This block carries a belt pulley at either end of a linear axis; 1,000 a year. Datum: pulley centre, x along its axis, y toward the beam, z up.
- Beam: end face at y = 52.5, underside z = -26, M5 threads at x = ±31 and ±72, z = -20. 8 mm sleeves stand out 3 mm at the outer two.
- Pulley module, inserted whole: 47 mm bearings at x = ±37 to ±49, 30 mm spacers inboard to ±23.5, then 46 mm washers. The 40 mm belt reaches radius 21.1 and leaves toward +y. A 0.5 mm shim follows the module, from x = 49 to 49.5.
- Sides at x = ±81: 48 mm pilots, 3 deep. A drive flange on +x takes four M5 at y = ±27.5, z = ±10. Plugs shut the sides that have no drive; their 47.8 mm beads snap in at x = ±75.
- Top at z = 26: a 56 mm snap cover, sunk 1.5 mm. Barbs reach x = ±25.6 at y = 34, below z = 14.35; key tabs at x = ±27, y = 46 to 52.
- Slide buffers strike at x = ±74, z = 20.

The belt pulls 3,200 N toward the beam.

The belt presses the block onto the beam, so the screws carry none of its pull. Milled 6061-T6, 162 x 85 x 52 mm, is enough: each bearing seat sees 1,600 / (47 × 12) = 2.8 MPa.

The module enters from +x. Both seats are 47.01 mm and are bored in one pass, so they line up. A 42 mm shoulder stops the far bearing, and a groove at x = 49.5 takes a retaining ring. Beyond the seats the bore opens to 47.1 mm for an easy entry.

The screw holes are counterbored from the outer end and leave 15 mm under the heads. The inner pair crosses the bore between washer and bearing, and clears the spacer by 0.25 mm.

A 50 mm wide room, open at the top, lets the belt out. Undercuts in its walls catch the cover's barbs, and two notches key its tabs. The floor under the bore is only about 2.5 mm thick, and 1.25 mm under the ring groove and the screw counterbores, which the low pulley axis and screws dictate.

CAD program (build123d, mm):

```python
"""End block. Built about the pulley's axis, with +y toward the beam. Both ends take the same block; the pulley module goes in from +x."""

from math import radians, tan
from build123d import *

EDGE = 0.5  # lead-in chamfer
CLEAR = {2: 2.4, 4: 4.5, 5: 5.5, 6: 6.6}  # clearance holes, ISO 273
COUNTERBORE = {4: 7.5, 5: 9.5, 6: 11}
PITCH = {2: 0.4, 3: 0.5, 4: 0.7, 5: 0.8, 6: 1.0}
BLOCK_L, BLOCK_W, BLOCK_H = 85, 162, 52
PULLEY_Y, PULLEY_Z = 32.5, BLOCK_H / 2
PORT_X, PORT_Z = (31, 72), 6
SLEEVE_D = 8
SLEEVE_SEAT = 3.2
SIDE_X, FACE_Y = BLOCK_W / 2, BLOCK_L - PULLEY_Y
PILOT_D, PILOT_DEEP, BORE_EDGE = 48, 3, 0.3
BEARINGS = {6005: (25, 32, 47, 12), 6804: (20, 23.8, 32, 7), 6202: (15, 21.4, 35, 11), 6200: (10, 16.4, 30, 9)}
JOURNAL_D, _, BORE_D, BEARING_W = BEARINGS[6005]
BLOCK_BORE, BLOCK_RELIEF = BORE_D + 0.01, BORE_D + 0.1  # H7 seats that the pulley module slides into, and the free way to them
STOP_D, STOP_L = 42, 4  # the shoulder that the module stops on
BEARING_X = 37
PULLEY_END = BEARING_X + BEARING_W
SHIM_T = 0.5
RING_47 = (49.5, 1.75, 1.85)  # DIN 472: groove, thickness, groove width
RING_X = PULLEY_END + SHIM_T
BELT_ROOM_W, BELT_ROOM_Y, BELT_ROOM_Z, BELT_ROOM_R = 50, -7, 3, 7
BLOCK_GRIP = 15  # under the heads of the block screws
FLANGE_HOLES, FLANGE_THREAD = (55, 20), 12  # M5
CAP_W, CAP_TIP_Y, CAP_TIP_R, CAP_NOSE = 56, 6, 20, 42
CAP_SINK = 1.5
CAP_PLAY = 0.2
ARM_Y = 34
ARM_L = 13
BARB_L = 3
CATCH_D, CATCH_DEEP, CATCH_H, CATCH_RUN = 20, 0.9, 4, 6
TAB_L = 6
TAB_H = 3
NOTCH_W = 4
NOTCH_PLAY = 0.5
BEAD_Z = 6


def corners(w, h):
    return [(a * w / 2, b * h / 2) for a, b in ((1, 1), (-1, 1), (-1, -1), (1, -1))]


def contour(z, *steps, edge=EDGE, bore=False):
    """Radius and z of a turned contour from its (diameter, length) steps, with the outer edges chamfered."""
    way, points = -1 if bore else 1, []
    for k, (d, length) in enumerate(steps):
        start, end = (j < 0 or j == len(steps) or way * (d - steps[j][0]) > 2.5 * edge for j in (k - 1, k + 1))
        points += [(d / 2 - way * edge, z), (d / 2, z + edge)] if start else [(d / 2, z)]
        z += length
        points += [(d / 2, z - edge), (d / 2 - way * edge, z)] if end else [(d / 2, z)]
    return points


def half_section(outside, inside=None):
    """The face that is revolved about z."""
    inside = inside or [(0, outside[0][1]), (0, outside[-1][1])]
    with BuildSketch(Plane.XZ) as section:
        Polygon(*outside, *inside[::-1], align=None)
    return section.sketch


def groove(d0, d1, z, width):
    return half_section([(d1 / 2, z), (d1 / 2, z + width)], [(d0 / 2, z), (d0 / 2, z + width)])


def drill_depth(m, thread):
    return thread + 3 * PITCH[m]


def tapped(m, thread):
    """A blind tapped hole that runs down from z = 0, with its core drilling and drill point."""
    core, deep = (m - PITCH[m]) / 2, drill_depth(m, thread)
    with BuildPart() as hole:
        revolve(half_section([(0, -deep - core * tan(radians(20))), (core, -deep), (core, -thread), (m / 2, -thread), (m / 2, 0)], [(0, 0)]), Axis.Z)
    return hole.part


def facing(point, way):
    """A place on a face whose outward normal is way."""
    return Plane(point, z_dir=way).location


PORTS = [(way * x, PORT_Z) for way in (1, -1) for x in PORT_X]
SLEEVE_PORTS = [(way * PORT_X[1], PORT_Z) for way in (1, -1)]
RECESS_Z = BLOCK_H / 2 - CAP_SINK
CATCH_Z = RECESS_Z - ARM_L + BARB_L - CAP_PLAY + 0.05  # the ledge that the cap's barbs hook under
CATCH_X = BELT_ROOM_W / 2 + CATCH_DEEP - CATCH_D / 2
BEAD_X = SIDE_X - BEAD_Z - RING_47[2] / 2
BORE_GROOVES = ((RING_47[0], RING_X), (PILOT_D, BEAD_X), (PILOT_D, -BEAD_X - RING_47[2]))  # for the retaining ring and the plugs' beads
NOTCH_X, NOTCH_Y = CAP_W / 2 + CAP_PLAY - NOTCH_W / 2, FACE_Y - TAB_L - NOTCH_PLAY


def cap_arcs(grow):
    """The right half of the cap's rounded end, y from the pulley's axis: where its side arc starts, ends and is centred, and the tip arc's centre."""
    half, tip = CAP_W / 2, CAP_TIP_Y - PULLEY_Y
    run, step = CAP_NOSE - CAP_TIP_R, half - CAP_TIP_R
    side_r = (run ** 2 + half ** 2 - CAP_TIP_R ** 2) / (2 * step)
    side, nose = Vector(half - side_r, tip + CAP_NOSE), Vector(0, tip + CAP_TIP_R)
    return Vector(half + grow, side.Y), nose + (nose - side).normalized() * (CAP_TIP_R + grow), side, nose


def cap_outline(grow, end, z):
    start, joint, side, nose = cap_arcs(grow)
    with BuildSketch(Plane.XY.offset(z)) as outline:
        with BuildLine():
            for way in (1, -1):
                Line((way * start.X, end), (way * start.X, start.Y))
                RadiusArc((way * start.X, start.Y), (way * joint.X, joint.Y), way * (start - side).length)
            ThreePointArc(joint, (0, nose.Y - CAP_TIP_R - grow), (-joint.X, joint.Y))
            Line((-start.X, end), (start.X, end))
        make_face()
    return outline.sketch


with BuildPart() as block:
    with Locations((0, BLOCK_L / 2 - PULLEY_Y, 0)):
        Box(BLOCK_W, BLOCK_L, BLOCK_H)
    pilot, free = (PILOT_D, PILOT_DEEP), SIDE_X - PILOT_DEEP
    short_end = contour(-SIDE_X, pilot, (BLOCK_RELIEF, free - PULLEY_END - STOP_L), edge=BORE_EDGE, bore=True)[:-2] + [(BLOCK_RELIEF / 2, -PULLEY_END - STOP_L)]
    long_end = contour(-PULLEY_END, (BLOCK_BORE, PULLEY_END + RING_X), (BLOCK_RELIEF, free - RING_X), pilot, edge=BORE_EDGE, bore=True)[2:]
    shoulder = [(STOP_D / 2, -PULLEY_END - STOP_L), (STOP_D / 2, -PULLEY_END), (BLOCK_BORE / 2, -PULLEY_END)]
    revolve(Rot(0, 90, 0) * half_section(short_end + shoulder + long_end), Axis.X, mode=Mode.SUBTRACT)
    for d, x in BORE_GROOVES:
        revolve(Rot(0, 90, 0) * groove(0, d, x, RING_47[2]), Axis.X, mode=Mode.SUBTRACT)
    with BuildSketch(Plane.XY.offset(BELT_ROOM_Z - PULLEY_Z)):
        with Locations((0, BELT_ROOM_Y + BLOCK_L / 2)):
            RectangleRounded(BELT_ROOM_W, BLOCK_L, BELT_ROOM_R)
    extrude(amount=BLOCK_H, mode=Mode.SUBTRACT)
    extrude(cap_outline(CAP_PLAY, FACE_Y, RECESS_Z), CAP_SINK, dir=(0, 0, 1), mode=Mode.SUBTRACT)
    with BuildSketch(Plane.XY.offset(RECESS_Z)):
        with Locations((NOTCH_X, FACE_Y), (-NOTCH_X, FACE_Y)):
            SlotCenterToCenter(2 * (FACE_Y - NOTCH_Y), NOTCH_W, rotation=90)
    extrude(amount=-TAB_H - NOTCH_PLAY, mode=Mode.SUBTRACT)
    with BuildSketch(Plane.XY.offset(CATCH_Z)):
        with Locations((CATCH_X, ARM_Y), (-CATCH_X, ARM_Y)):
            SlotCenterToCenter(CATCH_RUN, CATCH_D, rotation=90)
    extrude(amount=-CATCH_H, mode=Mode.SUBTRACT)
    with Locations(*[facing((x, -PULLEY_Y, z - PULLEY_Z), (0, -1, 0)) for x, z in PORTS]):
        CounterBoreHole(CLEAR[5] / 2, COUNTERBORE[5] / 2, BLOCK_L - BLOCK_GRIP, BLOCK_L)
    with Locations(*[facing((x, FACE_Y, z - PULLEY_Z), (0, 1, 0)) for x, z in SLEEVE_PORTS]):
        Hole(SLEEVE_D / 2, SLEEVE_SEAT)
    with Locations(*[facing((SIDE_X, y, z), (1, 0, 0)) for y, z in corners(*FLANGE_HOLES)]):
        add(tapped(5, FLANGE_THREAD), mode=Mode.SUBTRACT)

result = block.part
```
